Motor shaft for a 250 kg chain hoist, 2,740 rpm, 200 starts an hour, 2,000 a year. Distances in mm from the fan-side face of its inner 6202 bearing.

Toward the gears: bearing, bore 15, 0 to 11; lip seal for 15, 14 to 21; a 79-tooth wheel, module 1, profile shift -0.4, 36 to 46, its axis 45 away; a wall at 48.5. The shaft goes in through the seal, gear end first.

Toward the fan: a clutch spring's support ring, 15 x 21, pushes toward the gears at 24.5. Then come, all with bore 15, a clutch disc (52 to 66), the rotor's bushes (68 to 154), a second disc (156 to 170) and a 6202 (171.5 to 182.5). Brake hub, bore 12, to 223, its bearing end recessed 16.5 across and 4 deep to pass over the shaft's 15 mm seat; M12 x 1 nut; fan, bore 10, 232 to 243; fan cover at 246.5.

The nut sets the spring, up to 260 N, and can move everything 4 inward. Discs, hub and fan have DIN 6885 keyways. The brake holds 3 N m.

The gear pair's 45 mm spacing leaves 11 teeth for the pinion. Its root is only 9.3 mm across, too small for a bore and key, so shaft and pinion are one piece. I turn it from 16MnCr5, hob the teeth, case-harden pinion and seal track, and grind the seats. A profile shift of 0.4 prevents undercut. The 13.8 mm tip passes through the seal and the 15 mm bearing.

Behind the teeth a 9.2 mm neck lets the hob run out. It is the weakest section. At 3 N m the teeth push with 580 N, 15 mm away: 8,700 / 76 mm³ = 114 N/mm², which this steel carries.

A 20 mm collar stands between clutch spring and inner bearing. Spring and nut pull against each other within the shaft, so the housing feels none of it.

Toward the fan the diameter steps down from 15 to 12 and 10 mm, so each part slides over the seats before its own. The thread runs 4 mm past the nut's face for setting. Four key seats take the discs, hub and fan.

The model, in build123d:

```python
"""Motor shaft. z runs toward the gears; the brief's datum, the fan-side face of the inner bearing, lies at z = 24. The nut on its M12 x 1 presses the clutch against its spring, through the brake hub and the outer bearing."""

import math
from build123d import *

SIDES = (-1, 1)
UP = (0, 0, 1)
RIGHT = (1, 0, 0)
DRAFT = 1
SEAT = 0.01
SLIDE = 0.04  # a shaft under its hole
STACK_Y = -49
STACK_L = 76
CLUTCH_L = 14
CLUTCH_LINING_T = 2
CLUTCH_TAKE_UP = 4
SLEEVE_RIM = 5
SLEEVE_Y, SLEEVE_L = STACK_Y + SLEEVE_RIM, STACK_L + 2 * SLEEVE_RIM
CLUTCH_Y, CLUTCH_END = SLEEVE_Y + CLUTCH_LINING_T + CLUTCH_L, SLEEVE_Y - SLEEVE_L - CLUTCH_LINING_T - CLUTCH_L  # the backs of its two discs
CLUTCH_SPRING = (22, 3, 26, 4)  # outside, wire, length as set for 200 N, and coils; it still holds the rated load after 2 of wear
SUPPORT_RING = (21, 15, 1.5)  # DIN 988, at each end of the clutch
SHIELD_BEARING_Y = CLUTCH_END - SUPPORT_RING[2]
BRAKE_Y = -166
CLUTCH_NUT_Y = -199
FAN_Y = -208
FAN_L = 11
MOTOR_BEARING_Y, MOTOR_SEAL_Y = 24, 38
FIRST_MODULE, FIRST_TEETH, FIRST_Y = 1, (11, 79), (60, 70)
SHIFT, BACKLASH = 0.4, 0.08  # the wheels have the pinions' profile shift, negative
PINION_START = FIRST_Y[0] - 0.5
SEAL_TRACK_END = MOTOR_SEAL_Y + 8
CENTRE_HOLE = 2.5


def polar(radius, angle, centre=(0, 0)):
    return centre[0] + radius * math.cos(math.radians(angle)), centre[1] + radius * math.sin(math.radians(angle))


def lean(depth, angle=DRAFT):
    return abs(depth) * math.tan(math.radians(angle))


def outline(corners):
    """A polygon of (u, v) or (u, v, corner radius)."""
    points = [c[:2] for c in corners]
    if sum(a[0] * b[1] - b[0] * a[1] for a, b in zip(points, points[1:] + points[:1])) < 0:
        points.reverse()
    with BuildSketch() as flat:
        Polygon(*points, align=None)
        for u, v, *radius in corners:
            if radius and radius[0]:
                fillet(flat.vertices().sort_by_distance((u, v, 0))[0], radius[0])
    return flat.sketch


def slot(length, width):
    with BuildSketch() as flat:
        SlotOverall(length, width)
    return flat.sketch


def turn(*profile, mode=Mode.ADD):
    """Revolves a profile of (diameter, z) or (diameter, z, corner radius) about z."""
    revolve(Plane.XZ * outline([(d / 2, *rest) for d, *rest in profile]), Axis.Z, mode=mode)


def shaft(start, *steps, bore=0, edge=0.5, mouth=0, reliefs=(), leads=()):
    """Turns steps of (diameter, end), with both ends chamfered; the shoulders at reliefs get an undercut DIN 509 E, those at leads a lead-in."""
    (first, _), (last, end) = steps[0], steps[-1]
    profile = [(bore, start + mouth), (bore + 2 * mouth, start), (first - 2 * edge, start), (first, start + edge)]
    for (before, z), (after, _) in zip(steps, steps[1:]):
        small, large, way = min(before, after), max(before, after), 1 if after > before else -1
        root = [(small, z - 2 * way), (small - 0.4, z - 1.2 * way), (small - 0.4, z, 0.4)] if z in reliefs else [(small, z)]
        rim = [(large - 0.8, z), (large, z + 1.1 * way)] if z in leads else [(large, z)]
        profile += (root + rim)[::way]
    profile += [(last, end - edge), (last - 2 * edge, end), (bore + 2 * mouth, end), (bore, end - mouth)]
    turn(*dict.fromkeys(profile))


def centre_holes(start, end, depth=CENTRE_HOLE):
    for z, way in ((start, 1), (end, -1)):
        turn((0, z), (2 * lean(depth, 30), z), (0, z + way * depth), mode=Mode.SUBTRACT)


KEYS = {10: (3, 1.8, 1.4), 12: (4, 2.5, 1.8), 15: (5, 3, 2.3), 20: (6, 3.5, 2.8)}  # DIN 6885 by shaft: width, depth in shaft and hub


def key_seat(d, middle, length):
    width, depth, _ = KEYS[d]
    extrude(Plane((d / 2 - depth, 0, middle), x_dir=UP, z_dir=RIGHT) * slot(length, width), amount=depth + 1, mode=Mode.SUBTRACT)


def tip_diameter(module, teeth, shift):
    return module * (teeth + 2 + 2 * shift)


def tooth_gap(module, teeth, shift, angle, backlash):
    """One gap of an involute gear, on +x."""
    pitch, pressure = module * teeth / 2, math.radians(angle)
    base, root, tip = pitch * math.cos(pressure), pitch - module * (1.25 - shift), tip_diameter(module, teeth, shift) / 2 + 0.15
    involute = lambda a: math.tan(a) - a
    half = (math.pi / 2 + 2 * shift * math.tan(pressure) - backlash / module) / teeth + involute(pressure)
    gap = lambda r: 180 / teeth - math.degrees(half - involute(math.acos(min(base / r, 1))))
    radii = [max(base, root) + (tip - max(base, root)) * (k / 4) ** 1.5 for k in range(5)]
    with BuildSketch() as one:
        with BuildLine():
            for s in SIDES:
                Spline(*[polar(r, s * gap(r)) for r in radii])
                if root < base:
                    Line(polar(root, s * gap(root)), polar(base, s * gap(base)))
            for r in (root, tip):
                ThreePointArc(polar(r, -gap(r)), (r, 0), polar(r, gap(r)))
        make_face()
    return one.face()


def hob(module, teeth, shift, z, angle=20, backlash=BACKLASH):
    """Cuts the teeth; one of them stands on +x."""
    gap = tooth_gap(module, teeth, shift, angle, backlash)
    gaps = Sketch([gap.rotate(Axis.Z, (k + 0.5) * 360 / teeth) for k in range(teeth)])
    extrude(Plane.XY.offset(z[0]) * gaps, amount=z[1] - z[0], dir=UP, mode=Mode.SUBTRACT)


CLUTCH_KEYS = (SLEEVE_Y + CLUTCH_TAKE_UP + 5, CLUTCH_END + CLUTCH_TAKE_UP + 5)  # they stay clear of rotor, spring and support ring as the linings wear and are taken up
BRAKE_KEY, FAN_KEY = BRAKE_Y - 8, FAN_Y - FAN_L / 2
MOTOR_KEY_SEATS = [*[(15, y, 10) for y in CLUTCH_KEYS], (12, BRAKE_KEY, 14), (10, FAN_KEY, 8)]  # shaft, middle, length
MOTOR_COLLAR, CLUTCH_THREAD_END = (CLUTCH_Y + CLUTCH_SPRING[2] + SUPPORT_RING[2], MOTOR_BEARING_Y), CLUTCH_NUT_Y + CLUTCH_TAKE_UP

groove, fan, journal, end, neck = MOTOR_BEARING_Y + 11, FAN_Y - FAN_L, SHIELD_BEARING_Y - 10, FIRST_Y[1] + 1, 9.2
with BuildPart() as part:
    shaft(fan - 2.5, (10 - SLIDE, fan - 1.1), (9.6, fan), (10 - SLIDE, FAN_Y), (12, CLUTCH_THREAD_END), (10.4, CLUTCH_THREAD_END + 2.2),
          (12 - SLIDE, journal), (15 - SLIDE, MOTOR_COLLAR[0]), (20, MOTOR_COLLAR[1]), (15 + SEAT, groove), (14.3, groove + 1.1),
          (15, PINION_START), (tip_diameter(FIRST_MODULE, FIRST_TEETH[0], SHIFT), end), edge=0.4, reliefs=MOTOR_COLLAR, leads=(FAN_Y,))
    turn((15, SEAL_TRACK_END), (neck, SEAL_TRACK_END + 4, 3), (neck, PINION_START, 1), (15, PINION_START), mode=Mode.SUBTRACT)  # the hob runs out here, and the seal is led on
    centre_holes(fan - 2.5, end)
    hob(FIRST_MODULE, FIRST_TEETH[0], SHIFT, (PINION_START - 1, end))
    for seat in MOTOR_KEY_SEATS:
        key_seat(*seat)

result = part.part
```
